Two people lift a robot mower, one at each side. Design the left grip; 1,500 a year, outdoors.

Datum: centreline (x, left negative), drive axle (y forward), ground (z). The grip fixes to a plastic shell, under two flat seats that face down at z 243. Their 5.4 mm holes are at x −452, y 518 and x −416, y 284, and screws of 4.8 mm come from above. The shell's side has two windows for the grip's ends, z 213 to 243, at y 497 to 545 and y 267 to 302, each with at least 0.3 mm more at every edge. Between them the shell is hollowed for the hand: its wall lies at x −472 and its floor at z 163.

The load is 360 N upward at x −528, y 420. Nothing may stand out past x −600, so that the machine passes its gate.

The hand needs room first. The bar's inner face is at x −515, which leaves 43 mm to the shell's wall, and 46.5 mm below its cover for the fingers. The bar is 25 mm wide at its foot and 30 mm high, and ends at x −540.

Two legs reach in through the windows to the seats. Their flat tops press up against the seats when someone lifts, and the screws keep the grip from tilting.

PA6-GF30 is moulded as an upside-down channel with 3.5 mm walls. It lifts straight up off its core and holds no rainwater. Four cross ribs stiffen the bar, and a short boss under each seat takes the screw.

The open channel alone isn't fit for a hand: the fingers, about 80 mm across, would carry 360 N on two sharp rims 3.5 mm wide, at 0.6 MPa. So a cover is screwed under the bar, and nobody should lift by the grip without it. The cover is a piece of its own, and its designer is asked for this: PA6-GF30, from y 372 to 484, 25 mm wide with sides that follow the bar's, 3.5 mm thick, with 3 mm rounds along its lower edges, a 5 mm drain hole at y 435 and two countersunk 3.3 mm holes over the bosses. That brings the pressure down to about 0.2 MPa, and takes 3.5 of the 50 mm between the bar and the shell's floor.

The channel widens downward and gives clips no catch, so two countersunk screws, 2.9 x 13 mm and flush with the cover, go up into 6 mm bosses midway between the ribs, at y 405 and 465. The bosses stand at x −525.5, 2 mm inward of the bar's middle, because the leaning outer face narrows the channel to 11 mm at its roof. They end 0.2 mm above the rims, so the cover rests on the rims and a lift presses it on.

The load acts 90 mm outside the line through the screws, which gives 32 N m. If the rear leg took all of that bending, it would see 23 MPa over about 1,400 mm³, well within this material. The outer face leans in by 13°, and the front runs out in a sloped nose.

The part in FreeCAD (millimetres):

```python
"""Handle left."""

import math
import FreeCAD as App
import Part
from FreeCAD import Vector

WALL = 3.5
ROOT_ROUND = 1
HANDLE = ((540, 500), (497, 582), (491, 578), (491, 545), (436, 545), (436, 497), (500, 497), (515, 484), (515, 372), (503, 322), (484, 302), (398, 302), (398, 267), (458, 267), (524, 294), (540, 372))
HANDLE_ROUND = (60, 2, 0, 0, 5, 5, 10, 10, 100, 30, 12, 5, 5, 10, 50, 120)
HANDLE_LEAN, HANDLE_TIP = 13, 30
HANDLE_Z, HANDLE_POSTS = (213, 243), ((452, 518), (416, 284))
HANDLE_RIBS = (390, 420, 450, 480)
HANDLE_COVER_POSTS = ((525.5, 405), (525.5, 465))  # for the cover under the bar: midway between ribs, and in the middle of the channel's narrow roof
BIG, SMALL = (4.8, 3.8, 9.5, 5.4), (2.9, 2.3, 6, 3.3)  # screws for plastics: diameter, pilot hole, boss, clearance hole


def tan(degrees):
    return math.tan(math.radians(degrees))


def outline(points, radii=0):
    """A flat wire from its corners, with one radius for all or one for each."""
    radii = radii if isinstance(radii, (list, tuple)) else [radii] * len(points)
    spots, corners, edges = [Vector(*p) for p in points], [], []
    for k, (p, r) in enumerate(zip(spots, radii)):
        a, b = (spots[k - 1] - p).normalize(), (spots[(k + 1) % len(spots)] - p).normalize()
        half = a.getAngle(b) / 2
        middle = p + (a + b).normalize() * (r / math.sin(half) - r)
        corners.append((p + a * (r / math.tan(half)), middle, p + b * (r / math.tan(half))))
    for k, (start, middle, end) in enumerate(corners):
        edges.append(Part.LineSegment(corners[k - 1][2], start).toShape())
        if radii[k]:
            edges.append(Part.Arc(start, middle, end).toShape())
    return Part.Wire(edges)


def grown(points, by):
    """The corners of an anticlockwise outline, moved out by so much."""
    spots, out = [Vector(*p) for p in points], []
    for k, p in enumerate(spots):
        a, b = (Vector(d.y, -d.x, 0).normalize() for d in (p - spots[k - 1], spots[(k + 1) % len(spots)] - p))
        out.append(p + (a + b) * (by / (1 + a.dot(b))))
    return out


def drafted(points, radii, base, end, draft, grow=0):
    """An anticlockwise outline with round corners at the level base, grown by grow and drawn to the level end, narrowing by draft."""
    radii = radii if isinstance(radii, (list, tuple)) else [radii] * len(points)
    spots = [Vector(*p) for p in points]
    turns = [(p - spots[k - 1]).cross(spots[(k + 1) % len(spots)] - p).z for k, p in enumerate(spots)]
    wires = []
    for level, by in ((base, grow), (end, grow - abs(end - base) * tan(draft))):
        rounds = [r and max(r + math.copysign(1, t) * by, 0.5) for r, t in zip(radii, turns)]
        wires.append(outline(grown(points, by), rounds).translated(Vector(0, 0, level)))
    return Part.makeLoft(wires, True, True)


def oblong(x0, x1, y0, y1):
    return [(x0, y0), (x1, y0), (x1, y1), (x0, y1)]


def across(points, half=700):
    """A side outline (y, z) drawn across the whole machine."""
    solid = Part.Face(outline(points)).extrude(Vector(0, 0, 2 * half))
    solid.Placement = App.Placement(Vector(-half, 0, 0), App.Rotation(Vector(1, 1, 1), 120))
    return solid


def at_level(edges, level):
    """Those of the edges that lie wholly at the level."""
    return [e for e in edges if all(abs(p.z - level) < 0.01 for p in (e.CenterOfMass, *(v.Point for v in e.Vertexes)))]


def rounded(solid, radius, level):
    """A solid with the edges of its face at a level rounded."""
    return solid.makeFillet(radius, at_level(solid.Edges, level))


def hollow_round(wall):
    """The radius of a hollow corner: half the wall."""
    return 0.5 * wall


def rib_roots(shape):
    """The edges at which the ribs meet the walls and the roof."""
    faces = [f for f in shape.Faces if any(f.BoundBox.YMin > y - 2 and f.BoundBox.YMax < y + 2 for y in HANDLE_RIBS)]
    edges = [e for f in faces for e in f.Edges]
    # an edge between two faces of a rib is on its ridge
    return [e for e in edges if sum(e.isSame(other) for other in edges) == 1]


def pin(at, d, length, way=(0, 0, 1), draft=0.5):
    """A round post or core pin from at along way, which narrows by draft."""
    return Part.makeCone(d / 2, d / 2 - length * tan(draft), length, Vector(*at), Vector(*way))


def boss(end, length, way=(0, 0, 1), screw=BIG):
    """A screw boss from its free end to its root."""
    return pin(end, screw[2], length, way, draft=-1)


def pilot(end, depth, way=(0, 0, 1), screw=BIG):
    return pin(end, screw[1] + 0.1, depth, way)


def handle_form(inset=0):
    low, high = HANDLE_Z
    plan, radii = (HANDLE, HANDLE_ROUND) if not inset else ([HANDLE[0], (HANDLE[3][0], 593.4), *HANDLE[3:]], (60, 4.8, *(r and max(r, 2 * WALL) for r in HANDLE_ROUND[3:])))
    face = [HANDLE[0], (454, 664), (300, 664), (300, 202.4), *HANDLE[-2:]]  # the outer face leans in
    tip = [(200, low - 9), (HANDLE[1][1] + 12, low - 9), (HANDLE[1][1] - HANDLE_TIP - 6, high + 9), (200, high + 9)]
    form = drafted(plan, radii, low - inset / 3, high - inset, 3, -inset)
    form = form.common(drafted(face, (60, 0, 0, 0, *HANDLE_ROUND[-2:]), low - 3, high + 1, HANDLE_LEAN, 1.4 - inset))
    return form.common(across(grown(tip, -inset)))


def make_handle_right():
    low, high = HANDLE_Z
    handle = handle_form().cut(rounded(handle_form(WALL), hollow_round(WALL), high - WALL))
    rib_form = handle_form(WALL / 2)
    handle = handle.fuse([drafted(oblong(500, 550, y - 1.2, y + 1.2), 0, high, low + 1, 0.6).common(rib_form) for y in HANDLE_RIBS])
    handle = handle.makeFillet(ROOT_ROUND, rib_roots(handle))
    handle = handle.fuse([boss((x, y, high - 16), 14) for x, y in HANDLE_POSTS])
    handle = handle.cut([pilot((x, y, high), 17, (0, 0, -1)) for x, y in HANDLE_POSTS])
    posts = [(x, y, low + 0.2) for x, y in HANDLE_COVER_POSTS]  # just short of the rims, on which the cover rests
    handle = handle.fuse([boss(p, high - low - 2, screw=SMALL) for p in posts])
    handle = handle.cut([pilot(p, 24, screw=SMALL) for p in posts])  # deep, so that the top doesn't sink over the bosses
    return handle.removeSplitter()


result = make_handle_right().mirror(Vector(0, 0, 0), Vector(1, 0, 0))
Part.show(result)
```
